The rudder hinge of a foam model boat cannot sit on bare foam. Please design the plate between them, on the flat transom.

Datum: hinge centre on the transom, y across, z up. The hull's bottom is at z −13. The transom's flat is 47 mm wide there and about 88 mm near the deck, between rounded corners that bring the hull to 64 and 142 mm.

- Behind the plate sits a hinge bracket 1.2 mm thick, 24 mm wide and 25 mm high. Ahead of it, in the foam, is a 3 mm tapped steel plate. Four M2.5 × 10 screws join them at y ±8, z ±6.
- Two anchoring tongues end in tenons 6 mm wide and 18 mm high, at y ±22, from z −7 to +11.
- Thickness available: 8 mm.

A knock pulls the hinge aft with 110 N, acting at z −22. The lower edge is often under water. One a year.

The screws clamp this plate between two metal faces, so at the screws the wood is squeezed and no thread bears in it. That makes plywood enough. It is laser-cut with its mortises, then drilled and varnished, in the screw holes too, because they are wet. The mortises and the forward face stay bare for the glue, but where that face overhangs the transom's flat it is varnished too, because water reaches it.

At 6 mm thick, the stack is 1.2 + 6 + 3 = 10.2 mm, so a 10 mm screw fills nearly the whole tapped plate. The holes are 2.9 mm.

The mortises are 6.2 × 18.2 mm, which leaves 0.1 mm of glue round each tenon. They go right through, so the tenons are glued over the full thickness. About 9 mm of wood stays between a mortise and the nearest screw hole, and about 5 mm below it.

The outline widens upwards with the hull, from 62 to 76 mm over a height of 32 mm, and starts 1 mm above the bottom. There it overhangs the flat by about 6 mm a side, which keeps wood outside the mortises. The corners have 3 mm radii.

The part in CadQuery (millimetres):

```python
"""Transom pad, drawn flat: origin at the hinge centre on the transom, x across to starboard, y up, z aft."""

import cadquery as cq

DECK = 100  # above the rudder's heel
HULL_DEPTH = 45
GLUE = 0.1  # bond line
HINGE_Z = 68
PAD_CORNERS, PAD_T = [(31, -12), (38, 20)], 6  # starboard half, about the hinge
TONGUE_Y = 22
TENON_Z, TENON_H = 6, 18  # above the bottom; it goes through the pad
BRACKET_SCREWS = [(x, y) for x in (-8, 8) for y in (-6, 6)]  # right through the pad, bedded in sealant
BRACKET_HOLE = 2.9
BOTTOM_Z = DECK - HULL_DEPTH

mortise_y = BOTTOM_Z + TENON_Z + TENON_H / 2 - HINGE_Z

pad = (
    cq.Workplane("XY")
    .polyline(PAD_CORNERS + [(-x, y) for x, y in PAD_CORNERS[::-1]])
    .close()
    .extrude(PAD_T)
    .edges("|Z")
    .fillet(3)
    .faces(">Z")
    .workplane(origin=(0, 0, 0))
    .pushPoints([(side * TONGUE_Y, mortise_y) for side in (1, -1)])
    .rect(PAD_T + 2 * GLUE, TENON_H + 2 * GLUE)
    .cutThruAll()
    .pushPoints(BRACKET_SCREWS)
    .hole(BRACKET_HOLE)
)

result = pad
```
